We need a rod that joins the pull handle of a portable toilet to the shutter inside its waste tank, 50,000 a year.

Measure from the front face of the gland, through which the rod slides 92 mm outward. With the shutter closed, the handle's cross pin sits 9 mm outside that face and the shutter's 121 mm inside. Both pins are 3 mm and vertical. The handle's socket ends 21 mm outside the face, the shutter's 126 mm inside. Sockets, guide and O-ring will be sized to suit the rod, up to 10 mm across.

The user may pull with 200 N. With the rod drawn out, a knee may knock the handle sideways with 50 N, 113 mm from the guide. The inner end lives in waste and gas, the outer end in salt air, and the O-ring must still seal after eight summers.

The sideways knock decides the diameter. It gives 50 x 113 = 5,650 Nmm at the guide. An 8 mm round bar sees 112 MPa, which stainless steel carries; 6 mm would see 266 MPa, past the yield of annealed bar, and plain plastics fail at either size. The pull is minor: 200 N over the 26 mm² left beside a cross hole is 8 MPa.

Stainless 316 resists both urine and salt. Ground bar comes with the smooth surface that the O-ring needs, so its outside needs no turning.

The rod is 147 mm long and fills both sockets. The cross holes lie 12 and 142 mm from the handle's end, parallel, and are drilled in one jig. At 3.1 mm they leave 0.05 mm round the body of a 3 mm pin. Both ends have 0.8 mm chamfers, which lead the rod into the O-ring without cutting it. The shutter's end goes in first, so its cross hole passes through the ring too, and sharp edges there could cut it. Both mouths of that hole are therefore rounded by 0.3 mm all round and polished.

CAD program (FreeCAD, mm):

```python
"""Pull rod. Along Z from the handle's end.

ROD_ENDS and ROD_PINS are places along the slide, shutter closed: the gland's front face lies at -171, and outward is negative.
"""

import FreeCAD as App
import Part
from FreeCAD import Vector

ROD_D = 8
ROD_ENDS = (-192, -45)
ROD_CHAMFER = 0.8
ROD_PINS = (-180, -50)
ROD_HOLE_D = 3.1
ROD_HOLE_ROUND = 0.3

rod = Part.makeCylinder(ROD_D / 2, ROD_ENDS[1] - ROD_ENDS[0])
rod = rod.makeChamfer(ROD_CHAMFER, [e for e in rod.Edges if isinstance(e.Curve, Part.Circle)])
pins = [
    Part.makeCylinder(ROD_HOLE_D / 2, 2 * ROD_D, Vector(0, -ROD_D, y - ROD_ENDS[0]), Vector(0, 1, 0))
    for y in ROD_PINS
]
rod = rod.cut(pins)

# The shutter's cross hole passes through the O-ring, so its mouths are rounded, then polished
hole_z = ROD_PINS[1] - ROD_ENDS[0]
mouths = [
    e
    for e in rod.Edges
    if isinstance(e.Curve, Part.BSplineCurve) and abs(e.CenterOfMass.z - hole_z) < ROD_HOLE_D
]

result = rod.makeFillet(ROD_HOLE_ROUND, mouths)
Part.show(result)
```
